- Carries every plug-in connection at the rear of a robot's base, and comes off with them for service.
- Datum: the centre of a 196 × 104 mm window in an upright face, which is 236 mm wide and reaches 69 mm above the datum and 78 mm below.
- The base has six M5 threads: 106 mm to each side, level with the datum and 59 mm above and below. Inside it is an M5 earth screw.
- Parts to carry:
  - power socket, 200 V three-phase: body 104 × 34 mm, flange 140 × 43 mm, four M4 screws at ±65 and ±16 mm
  - battery case: body 57.6 × 29.6 mm, flange 84 × 32 mm, two M4 screws at ±36 mm
  - two air fittings and a signal socket, each with an M12 thread and a hexagon 19 mm over corners
- Load: plugging by hand; plug and socket weigh 0.8 kg.
- Oil mist and splashes. 3,000 a year.

All bodies must pass the window, so their layout comes first. The power socket sits left of the middle. The battery case lies below it to the right, with 1.5 mm between the flanges. The three M12 parts take the upper right, where a spanner reaches them.

The panel is 226 × 132 mm, which laps the window by 15 mm at the sides and 14 mm above and below. That leaves room for the six screws.

It is 4 mm mild steel. The M4 screws of the socket and the battery case then find 4 / 0.7 = 5.7 turns of thread in the sheet, so nobody has to hold nuts behind it. The openings, 108 × 35 and 58 × 30 mm, and the 12.4 mm holes are laser-cut with the outline. The six M4 holes and an M5 earth hole are tapped, and the panel is painted, but for a spot round the earth hole.

It has no gasket, so the joint to the base only sheds splashes.

The panel carries 200 V, and paint and threadlocker leave the path through its screws unsure. So it has a tapped M5 hole for an earth wire, 50 mm left of the middle and 38 mm below it. Round it on the back, a spot 14 mm across is masked from the paint; it lies 7 mm inside the window's lower edge. An M5 × 8 screw from behind clamps the wire's ring on the bare steel, which is then greased against rust.

The harness's designer is asked for the wire from there to the base's earth screw: green-yellow, AWG14 like the socket's thickest phase wires, with an M5 ring at each end. At 300 mm it stays on while the panel is drawn out.

The model, in CadQuery:

```python
"""Connector panel, drawn lying flat. The origin is the window's centre on the base's face; seen from outside, X points right and Y up, and Z points away from the base."""

import cadquery as cq

CLEARANCE = {3: 3.4, 4: 4.5, 5: 5.5, 6: 6.6, 8: 9, 10: 11, 12: 13.5, 16: 17.5}

PANEL_THICKNESS = 4
PANEL_BOLTS = [(x, y) for x in (-106, 106) for y in (-59, 0, 59)]
SOCKET, BATTERY, SIGNAL_SOCKET = (-22, 4), (52, -35), (78, 8)
SOCKET_BOLTS = [(SOCKET[0] + x, SOCKET[1] + y) for x in (-65, 65) for y in (-16, 16)]  # heavy-duty housing, size 24 B
BATTERY_BOLTS = [(BATTERY[0] + x, BATTERY[1]) for x in (-36, 36)]
AIR_INLETS = [(x, 40) for x in (40, 78)]
EARTH = (-50, -38)  # M5; on the back, a spot 14 across round it is masked from the paint


def oblong(w, h, r, x=0, y=0):
    """A plate of the panel's thickness with its corners rounded."""
    return (
        cq.Workplane("XY")
        .box(w, h, PANEL_THICKNESS, centered=(True, True, False))
        .edges("|Z")
        .fillet(r)
        .translate((x, y, 0))
    )


panel = (
    oblong(226, 132, 6)
    .cut(oblong(108, 35, 3, *SOCKET))
    .cut(oblong(58, 30, 14, *BATTERY))
)

result = (
    panel.faces(">Z")
    .workplane(origin=(0, 0, 0))
    .pushPoints(PANEL_BOLTS)
    .hole(CLEARANCE[5])
    .faces(">Z")
    .workplane(origin=(0, 0, 0))
    .pushPoints([*AIR_INLETS, SIGNAL_SOCKET])
    .hole(12.4)
    # tapped M4
    .faces(">Z")
    .workplane(origin=(0, 0, 0))
    .pushPoints([*SOCKET_BOLTS, *BATTERY_BOLTS])
    .hole(4)
    # tapped M5
    .faces(">Z")
    .workplane(origin=(0, 0, 0))
    .pushPoints([EARTH])
    .hole(5)
)
```
